- Carries a robot's computer (1.5 kg, 45 W), converter, safety controller and control board on a steel deck, under a cover that closes the top and both sides.
- Datum: x from the front outer face, y from the middle, z from the deck.
- Units are held by M5 screws that go on into nuts in the deck. Computer: x 155, y −35 and 151. Converter: x 40, y 22 and 138. Safety controller: x 40, y −128 and −12.
- Board, 160 × 100 mm: four press-in standoffs, 4.2 mm holes, x 75 and 225, y −145 and −55.
- The cover is 240 mm long, 330 mm wide and 82 mm high inside.
- Cables enter through grommets for 34 mm holes at z 54: front y ±60 and ±120, rear y 120.
- Humid air; 300 a year.

The cover already closes the top and sides, so the tray only needs a floor and two ends: one sheet with two folds, 240 mm long, 328 mm wide and 80 mm high. The 2 mm less in width and height lets the cover drop over it.

It is 2 mm aluminium 5052, laser-cut and folded. That alloy bends without cracking, needs no paint in humid air, and leads the computer's 45 W into the deck.

The unit screws pass through 5.5 mm holes into the deck, so they hold unit and tray together and the tray needs no screws of its own. Only the board's four 4.2 mm holes carry press-in standoffs.

The five 34 mm cable holes are in the upright ends, with their lower edges 37 mm above the deck, so water lying on the deck can't run in through them. The screw and cable holes are cut flat, before folding.

CAD program (FreeCAD, mm):

```python
"""Electronics tray, drawn in the robot's coordinates: its front outer face is at x = -15 and the deck's top at z = 612; y is from the middle."""

import FreeCAD as App
import Part
from FreeCAD import Vector

UP = Vector(0, 0, 1)
AHEAD = Vector(-1, 0, 0)
BACK = Vector(1, 0, 0)
SIDES = (-1, 1)
CLEAR = {3: 3.4, 4: 4.5, 5: 5.5, 6: 6.6, 8: 9, 10: 11}  # ISO 273 clearance holes
PLATE = 3
DECK_Z = 609
DECK_TOP = DECK_Z + PLATE
BOX_X = (-15, 225)
BOX_HALF = 165
BOX_H = 80
BOARD_AT = (135, -100)
BOARD_HOLES = (150, 90)


def seat(at, way=UP):
    """A place on a face: z points out of the work, so a screw put here has its shank in it."""
    return App.Placement(Vector(*at), App.Rotation(Vector(0, 0, 1), way))


def mirrored(points):
    return [(x, side * y) for x, y in points for side in SIDES]


def bore(d, seats, depth, above=1):
    """Cutters for holes through a sheet of the given depth, standing out on both faces."""
    return [
        Part.makeCylinder(d / 2, depth + 2 * above, s.multVec(Vector(0, 0, above)), s.Rotation.multVec(Vector(0, 0, -1)))
        for s in seats
    ]


def trough(x0, x1, half, z0, z1, r):
    """A block from y = -half to half, with its two long bottom edges rounded."""
    block = Part.makeBox(x1 - x0, 2 * half, z1 - z0, Vector(x0, -half, z0))
    edges = [e for e in block.Edges if abs(e.CenterOfMass.z - z0) < 1e-6 and abs(e.CenterOfMass.y) < 1e-6]
    return block.makeFillet(r, edges)


def on_deck(points, lift=0):
    return [seat((x, y, DECK_TOP + lift)) for x, y in points]


def bolt_pair(at, span):
    return [(at[0], at[1] + k * span / 2) for k in (-1, 1)]


COMPUTER, CONVERTER, SAFETY_RELAY = ((140, 58), 186), ((25, 80), 116), ((25, -70), 116)
BOX_UNIT_SCREWS = [p for unit in (COMPUTER, CONVERTER, SAFETY_RELAY) for p in bolt_pair(*unit)]
BOARD_SCREWS = [(BOARD_AT[0] + x, BOARD_AT[1] + y) for x, y in mirrored([(k * BOARD_HOLES[0] / 2, BOARD_HOLES[1] / 2) for k in (-1, 1)])]
WAY_D = 34
BOX_FLOOR = DECK_TOP + 2
BOX_WAYS = [seat((BOX_X[0], y, BOX_FLOOR + 52), AHEAD) for y in (-120, -60, 60, 120)] + [seat((BOX_X[1], 120, BOX_FLOOR + 52), BACK)]

(x0, x1), top = BOX_X, DECK_TOP + BOX_H
t = BOX_FLOOR - DECK_TOP
r = t  # inside radius of the bends

tray = trough(x0, x1, BOX_HALF - 1, DECK_TOP, top, r + t)
tray = tray.cut(trough(x0 + t, x1 - t, BOX_HALF + 1, BOX_FLOOR, top + 1, r))

holes = bore(CLEAR[5], on_deck(BOX_UNIT_SCREWS, 2), 2)
holes += bore(4.2, on_deck(BOARD_SCREWS, 2), 2)
holes += bore(WAY_D, BOX_WAYS, 2)
tray = tray.cut(holes)

result = tray.removeSplitter()
Part.show(result)
```
